The tracks of our pool cleaner go on slack and are tightened afterwards by moving their guide rollers. This pin carries one roller, shifts its axis by up to 3 mm in small steps, and stays where it is set.

Positions are along the pin, from the robot's middle:

- 147 to 151.3: round seat in the body, 10.2 mm bore.
- 151.3 to 156.3: toothed ring in the body, concentric with the seat, 30 one-way teeth between radii of 9.2 and 10 mm.
- 156.3 to 185.5: the roller, 12.5 mm bore.
- 185.5 to 200.5: seat in the side plate, 8.2 mm bore, then a 5 mm hole for a 4 mm hexagon key.

A jammed track pulls 121 N and turns through up to 116° round the roller. The pin is under water all season. 24,000 a year.

Turning an eccentric is the simplest way to shift an axis from outside through a 5 mm hole. The roller's journal, 12 mm across, sits 1.5 mm off the line of the two seats, which gives the 3 mm. A hexagon socket in the nose takes the key.

Two springy pawls, 1.4 mm thick, are cut into the head and click round the body's ring. Each click is 12°, and no separate spring or lock screw is needed. They ask for a tough plastic, so the pin is one PA6 injection moulding.

The track presses on the roller with 2 × 121 × sin 58° = 205 N. Half of that on the 8 mm nose, 7 mm from its root, gives about 14 MPa, which wet nylon bears.

A hollow runs up the middle from the body's end, and the head's thick side has a groove. Both thin the walls, but the journal's isn't even: the hollow must also pass through the 10 mm foot, so it lies 1 mm off the journal's axis and leaves 1.9 mm on one side and 3.9 mm on the other. Those 2 mm more, at about 1.5% shrinkage, let the thick side sink by some 0.03 mm as it cools, which the roller's 0.5 mm of play takes up.

CAD program (CadQuery, mm):

```python
"""Guide pin."""

import math
import cadquery as cq

DRAFT = 0.6  # degrees
ECCENTRIC, GUIDE_PIN_D, GUIDE_FOOT_D, GUIDE_NOSE_D, GUIDE_KEY = 1.5, 12, 10, 8, 4
GUIDE_PIN_X, GUIDE_X, GUIDE_PIN_END = 147.3, (156.3, 185.5), 200  # the pin's ends, and the roller's room between them
RATCHET_TEETH, RATCHET_R, RATCHET_DEPTH, PAWL_W, PAWL_T = 30, 10, 0.8, 5, 1.4


def slope(degrees):
    return math.tan(math.radians(degrees))


def polar(r, degrees):
    return r * math.cos(math.radians(degrees)), r * math.sin(math.radians(degrees))


def level(z):
    return cq.Workplane("XY", origin=(0, 0, z))


def boss(d, z0, z1, x=0):
    """A boss or core pin, d across at z0, that narrows toward z1."""
    length = abs(z1 - z0)
    return cq.Workplane(
        obj=cq.Solid.makeCone(d / 2, d / 2 - length * slope(DRAFT), length, cq.Vector(x, 0, z0), cq.Vector(0, 0, z1 - z0))
    )


def slot_arc(plane, r, start, size, width):
    """A round-ended slot outline along an arc about the origin."""
    end, middle, half = start + size, start + size / 2, width / 2
    (sx, sy), (sdx, sdy) = polar(r, start), polar(half, start - 90)
    (ex, ey), (edx, edy) = polar(r, end), polar(half, end + 90)
    return (
        plane.moveTo(*polar(r + half, start))
        .threePointArc(polar(r + half, middle), polar(r + half, end))
        .threePointArc((ex + edx, ey + edy), polar(r - half, end))
        .threePointArc(polar(r - half, middle), polar(r - half, start))
        .threePointArc((sx + sdx, sy + sdy), polar(r + half, start))
        .close()
    )


CLICK = 360 / RATCHET_TEETH
PAWL_X = GUIDE_X[0] - PAWL_W

(x0, x1), rim = GUIDE_X, RATCHET_R - RATCHET_DEPTH - 0.2

# the head, with two pawls on its thin side
pin = level(PAWL_X).circle(rim).extrude(PAWL_W)
slit = slot_arc(level(PAWL_X), rim - PAWL_T - 0.55, -90, 96, 1.1).extrude(PAWL_W)
gap = (
    level(PAWL_X)
    .polyline([polar(rim - PAWL_T - 0.5, 0), (RATCHET_R + 1, 0), polar(RATCHET_R + 1, 10), polar(rim - PAWL_T - 0.5, 10)])
    .close()
    .extrude(PAWL_W)
)
tooth = (
    level(PAWL_X)
    .polyline([(rim - 0.5, 0), polar(rim - 0.05, -CLICK), (RATCHET_R - 0.05, 0)])
    .close()
    .extrude(PAWL_W)
)
for angle in (13 * CLICK, 24 * CLICK):
    turn = (0, 0, 0), (0, 0, 1), angle
    pin = pin.cut(slit.rotate(*turn)).cut(gap.rotate(*turn)).union(tooth.rotate(*turn))

# its thick side is cored out
pin = pin.cut(slot_arc(level(PAWL_X), GUIDE_FOOT_D / 2 + 1.4, -38, 78, 1.8).extrude(3))

pin = (
    pin.union(boss(GUIDE_FOOT_D, PAWL_X, GUIDE_PIN_X))
    .union(boss(GUIDE_PIN_D, x0, x1 - 0.2, ECCENTRIC))
    .union(boss(GUIDE_NOSE_D, x1 - 0.2, GUIDE_PIN_END))
    .edges("<Z or >Z")
    .chamfer(0.5)
    .cut(boss(GUIDE_FOOT_D - 3.6, GUIDE_PIN_X, x1 - 2.5, 0.5))
)

key_r, key_depth = GUIDE_KEY / 2 + 0.03, GUIDE_PIN_END - x1
key = (
    level(x1 + 2)
    .polygon(6, 2 * key_r / math.cos(math.pi / 6))
    .workplane(offset=key_depth)
    .polygon(6, 2 * (key_r + key_depth * slope(DRAFT)) / math.cos(math.pi / 6))
    .loft(ruled=True)
)

result = pin.cut(key)
```
